Design the swivelling body that holds the front roller of a 2.4 kg robot vacuum. It must trail freely in any direction and slide over carpet edges.

Heights are from the floor, radii from the swivel axis:
- Chassis cup: radius 22.8 mm at 21 mm height, roof at 29 mm.
- Swivel stem: steel, 4 mm, knurled at its lower end, which reaches down to 22.4 mm. Its 7 mm collar has its underside at 28.1 mm.
- Roller: 20 mm diameter, 15 mm wide, on a level steel pin 3 mm in diameter and 24 mm long, 10 mm above the floor.
- Load: 4 N in normal running; 24 N, the robot's whole weight, for a moment at a sill.
- Hair and grit on the floor.
- Quantity: 150,000 a year.

The roller needs trail to follow. I set its pin 6 mm behind the swivel: the roller's back then lies 16 mm from the axis, still inside a body of 16.6 mm radius at that height.

That body is a cone, from 14.5 mm radius at 6 mm above the floor to 21.8 mm at the rim, so carpet edges meet a slope. Two low ribs run down its leading side, and even they clear the cup by 0.4 mm.

It is moulded in ABS with 1.6 mm walls, hollow from above. The roller's pocket leaves at least 0.3 mm at each side and 0.9 mm above. The pin is pressed into two cheeks 2.5 mm thick; recesses outside them let it in from the side.

The stem is pressed 5.7 mm deep into a boss. At 24 N the trail gives 144 N mm, which loads the hole with about 6 × 144 / (4 × 5.7²) = 7 MPa. ABS carries that.

The part in CadQuery (millimetres):

```python
"""Caster fork."""

from math import radians, tan
import cadquery as cq

THIN = 1.6
DRAFT = 0.6
CORNER = 0.5
CASTER_CUP_R = 23
CASTER_R = 10
CASTER_W = 15
CASTER_TRAIL = 6
CASTER_ROOF_Z = 29
STEM_D = 4
STEM_Z = 22.4


def lathed(*profile):
    """A profile of (radius, height), revolved about z."""
    return cq.Workplane("XZ").polyline(profile).close().revolve(360, (0, 0, 0), (0, 1, 0))


FORK_FOOT_Z, FORK_RIM_Z, FORK_TOP_Z, CASTER_PIN = 6, 21, CASTER_ROOF_Z - 0.9, (3, 24)
HALF = CASTER_W / 2 + 0.45


def fork_cone(inset=0.0):
    rim = CASTER_CUP_R - 1.2 - 1.1 * inset
    return lathed(
        (0, FORK_FOOT_Z + inset),
        (14.5 - 0.6 * inset, FORK_FOOT_Z + inset),
        (rim - 0.03, FORK_RIM_Z - 1),
        (rim, FORK_RIM_Z),
        (0, FORK_RIM_Z),
    )


def roller_pocket(z0, z1, out=0.0):
    """The roller's pocket."""
    return (
        cq.Workplane("XY", origin=(0, -CASTER_TRAIL, z0))
        .rect(2 * (HALF - 1), 2 * (CASTER_R + 0.9 - 1))
        .offset2D(1 + out)
        .extrude(z1 - z0, taper=DRAFT)
    )


def pin_pockets(z0, z1, out=0.0):
    """The two pockets at the ends of the roller's pin."""
    x0, x1 = HALF + 2.4 - out, 24
    return (
        cq.Workplane("XY", origin=(0, -CASTER_TRAIL, z0))
        .pushPoints([((x0 + x1) / 2, 0), (-(x0 + x1) / 2, 0)])
        .rect(x1 - x0, 2 * (3.5 + out))
        .extrude(z1 - z0, taper=DRAFT)
    )


# two ribs down its leading side
ribs = (
    cq.Workplane("YX", origin=(0, 0, FORK_RIM_Z))
    .pushPoints([((CASTER_R + 30) / 2, 4), ((CASTER_R + 30) / 2, -4)])
    .rect(30 - CASTER_R, 1.2)
    .extrude(FORK_RIM_Z - FORK_FOOT_Z - 0.5, taper=1)
    .intersect(fork_cone(-0.5))
)

room = (
    fork_cone(THIN)
    .cut(roller_pocket(FORK_FOOT_Z, 30, THIN))
    .cut(pin_pockets(FORK_FOOT_Z, CASTER_R + 3 + THIN, THIN))
    .faces("<Z")
    .edges()
    .fillet(CORNER * THIN)
)

envelope = fork_cone().union(
    cq.Workplane("XY", origin=(0, 0, FORK_RIM_Z)).circle(CASTER_CUP_R - 1.2).extrude(30 - FORK_RIM_Z)
)
housing = roller_pocket(FORK_FOOT_Z, STEM_Z + 0.4, THIN).intersect(envelope)

# drafted round post, 8 across at its tip
boss_h = FORK_TOP_Z - STEM_Z
boss = (
    cq.Workplane("XY", origin=(0, 0, STEM_Z))
    .circle(4 + boss_h * tan(radians(DRAFT)))
    .extrude(boss_h, taper=DRAFT)
)

body = fork_cone().union(ribs).cut(room).union(housing).union(boss)

body = body.cut(
    roller_pocket(FORK_FOOT_Z - 1, 2 * CASTER_R + 0.9).faces(">Z").edges().fillet(CORNER * THIN)
)
body = body.cut(
    pin_pockets(FORK_FOOT_Z - 1, CASTER_R + 3).faces(">Z").edges().fillet(CORNER * THIN)
)
body = body.cut(
    cq.Workplane("XY", origin=(0, -(30 + CASTER_R) / 2, FORK_FOOT_Z - 1))
    .rect(CASTER_W + 0.8, 30 - CASTER_R)
    .extrude(16.5 - (FORK_FOOT_Z - 1), taper=DRAFT)
)
body = body.cut(
    cq.Workplane("YZ", origin=(0, -CASTER_TRAIL, CASTER_R))
    .circle((CASTER_PIN[0] - 0.05) / 2)
    .extrude(12, both=True)
)

# blind hole for the stem, with a lead-in
stem_r = (STEM_D - 0.06) / 2
body = body.cut(
    lathed(
        (0, FORK_TOP_Z),
        (stem_r + 0.3, FORK_TOP_Z),
        (stem_r, FORK_TOP_Z - 0.4),
        (stem_r, STEM_Z - 0.2),
        (0, STEM_Z - 0.2),
    )
)

result = body
```
